- A hand lever on a lift's brake lets a patient down when power fails. This piece holds a plunger over the lever, so that nobody lifts it by accident.
- Datum: the brake's axis, on the 6 mm plate where brake and latch stand.
- Brake: 75 diameter, 58 high with the governor under it.
- Lever: 12 wide and 4 thick, runs outward with its top at 62; from 61 outward it widens to an 18 mm paddle. It pivots 25 behind the axis, level with its underside, and swings up by 10° to free the brake, whose springs return it.
- Plunger: thread M12 × 1.5, 11.5 long; pin 6 diameter, standing out 6 beyond the thread and drawing back by 6. It has a lock-out that can keep it back.
- Somebody may pull up with 100 N, 96 from the axis.
- The plate is open from below during assembly.
- 40 a year.

The latch must stand beside the lever, between the brake at 37.5 and the paddle at 61. It takes the strip from 42 to 62, with its face 0.5 from the lever's side. The paddle's rounded start still clears its corner.

Its thickness comes from the plunger: 12 mm plate holds the full 11.5 of thread. The pin then covers 5 mm of the lever, and drawn back it stands 1 mm clear. The plunger's axis lies at 65.2, so the pin passes 0.2 above the lever.

Under a plain lever, the pin can also hold the brake open. Lifted by 10°, the lever's underside stands at 58 + 77 × tan 10° = 71.6, which is 3.4 above the pin. A plunger let go then, and not locked back, springs in under the lever, and the patient sinks on when the hand lets go. So the lever's designer is asked for a block screwed flush under the lever, 12 wide and 8 deep, from 46 to 58; without it, the latch mustn't go into use. Like the lever, the block passes the latch's face 0.5 away. The block's underside rises only to 63.5, so the pin rests against its side until the lever is down.

A pull of 100 N on the paddle becomes 100 × 121 / 77 = 157 N on the pin. Two M4 screws from below, 11 apart in holes 13 deep, hold that easily.

The side view is laser-cut from 6061, 77 high with 6 mm top corners, and 1 mm more at the foot, which is then milled square. Left as cut, a foot 0.2 out of square over the 12 mm would lean the latch by 0.2 × 62 / 12 = 1 mm at the lever, twice the gap there. Only the three threads need a drilling jig.

The model, in FreeCAD:

```python
"""Lever latch."""

import FreeCAD as App
import Part
from FreeCAD import Vector

SCREW_BRAKE_H = 34
GOVERNOR_H = 24  # the governor under the brake
LEVER_LATCH_XS, LEVER_LATCH_YS, LEVER_LATCH_H, LEVER_LATCH_PITCH = (42, 62), (-18.5, -6.5), 77, 11  # along and beside the release lever
NY = Vector(0, -1, 0)
NZ = Vector(0, 0, -1)


def holes(points, way, d, depth):
    """Holes into the face that looks along way."""
    return [Part.makeCylinder(d / 2, depth, p, -way) for p in points]


def block(xs, ys, zs):
    return Part.makeBox(xs[1] - xs[0], ys[1] - ys[0], zs[1] - zs[0], Vector(xs[0], ys[0], zs[0]))


LEVER_LATCH_MID = (sum(LEVER_LATCH_XS) / 2, sum(LEVER_LATCH_YS) / 2)
LEVER_LATCH_SCREWS = [Vector(LEVER_LATCH_MID[0] + a * LEVER_LATCH_PITCH / 2, LEVER_LATCH_MID[1], 0) for a in (-1, 1)]
LEVER_LATCH_PIN = Vector(LEVER_LATCH_MID[0], LEVER_LATCH_YS[0], GOVERNOR_H + SCREW_BRAKE_H + 7.2)


def make_lever_latch():  # origin: the brake's axis, on the plate, with X outward along the lever. Its plunger stands over the release lever until it is pulled
    latch = block(LEVER_LATCH_XS, LEVER_LATCH_YS, (0, LEVER_LATCH_H))
    top_edges = [
        e for e in latch.Edges
        if abs(e.CenterOfMass.z - LEVER_LATCH_H) < 1e-4
        and abs(e.CenterOfMass.y - LEVER_LATCH_MID[1]) < 1e-4
    ]
    latch = latch.makeFillet(6, top_edges)
    cuts = holes([LEVER_LATCH_PIN], NY, 12, LEVER_LATCH_YS[1] - LEVER_LATCH_YS[0])  # M12 x 1.5
    cuts += holes(LEVER_LATCH_SCREWS, NZ, 4, 13)
    for hole in cuts:
        latch = latch.cut(hole)
    return latch


result = make_lever_latch()
Part.show(result)
```
